Inside a dial gauge, one of the two posts that hold the movement plates apart also anchors the hairspring's outer end. Heights are from the front face of the rear plate.

Requirements:

- Hold two 1 mm brass plates 9 mm apart, permanently, by their 2.6 mm holes.
- Take the spring's straight leg, a strip 0.05 mm thick and 0.8 mm wide, centred at a height of 3.15 mm and square to the post. The strip stands on edge, its width along the post.
- Let the leg be drawn through to length, then jammed by a 1.2 mm taper pin with a flat on one side, pushed in alongside it.
- Stay clear of the coils, which reach 8 mm from a shaft 11.2 mm away.

The spring pulls with only a few thousandths of a newton. 30,000 posts are needed each year.

The post is a 4 mm brass cylinder, 9 mm long, with a 2.5 mm tenon at each end. The shoulders set the gap between the plates. Each tenon passes through its plate and is riveted to about 3.6 mm, 0.6 mm high. That needs no screws and cannot loosen.

A 1.2 mm cross hole at 3.15 mm takes the spring. The 0.8 mm strip lies as a chord about 0.45 mm off the hole's centre, which leaves most of the bore for the taper pin. The flat of the pin then presses the strip against the wall, mainly at the end where the pin goes in: the hole is straight, and the pin's 1:40 taper thins it by 0.1 mm over the post's 4 mm. That is ample for so light a pull. The hole leaves 1.4 mm of metal on each side, a section of 7.8 mm². A finished head covers 10.3 mm², so a straight press would crush the post at the hole before the head was full. The tenons are therefore spun over by an orbital riveter, which needs only a fraction of that force.

The body's 2 mm radius keeps it 1.2 mm from the coils. The blank is headed from wire, one blow for each tenon, and only the cross hole is drilled.

The model, in CadQuery:

```python
"""Spring pillar."""

import cadquery as cq

STEM_Z = 22
SEAT_Z = 30
TUBE_W = 20
TUBE_H = 4
LUG_OUT = 3.1
PLATE_T = 1
PLATE_GAP = 9
PILLAR_D = 4
TENON_D = 2.5
UPSET = 1.45
UPSET_H = 0.6
SECTOR_T = 1
PINION_W = 2.5
COLLET_FLANGE_H = 0.8
HAIR_W = 0.8
WEDGE_D = 1.2
TUBE_Z = STEM_Z - (TUBE_W - TUBE_H) / 2
LUG_Z = TUBE_Z + TUBE_W / 2 + LUG_OUT  # front faces of lug and sector
SECTOR_Z = LUG_Z - SECTOR_T
REAR_Z = SEAT_Z - PLATE_GAP
PINION_Z = SECTOR_Z - (PINION_W - SECTOR_T) / 2
HAIR_Z = PINION_Z - COLLET_FLANGE_H - HAIR_W / 2


def riveted_tenon(d, grip):
    """A tenon below z = 0, upset behind a sheet as thick as grip."""
    upset = (
        cq.Workplane("XY", origin=(0, 0, -grip))
        .circle(UPSET * d / 2)
        .extrude(-UPSET_H)
    )
    return cq.Workplane("XY").circle(d / 2).extrude(-grip).union(upset)


def make_pillar():
    tenon = riveted_tenon(TENON_D, PLATE_T)
    return (
        cq.Workplane("XY")
        .circle(PILLAR_D / 2)
        .extrude(PLATE_GAP)
        .union(tenon)
        .union(tenon.mirror("XY", (0, 0, PLATE_GAP / 2)))
    )


wedge_hole = (
    cq.Workplane("YZ", origin=(0, 0, HAIR_Z - REAR_Z))
    .circle(WEDGE_D / 2)
    .extrude(PILLAR_D, both=True)
)

result = make_pillar().cut(wedge_hole)
```
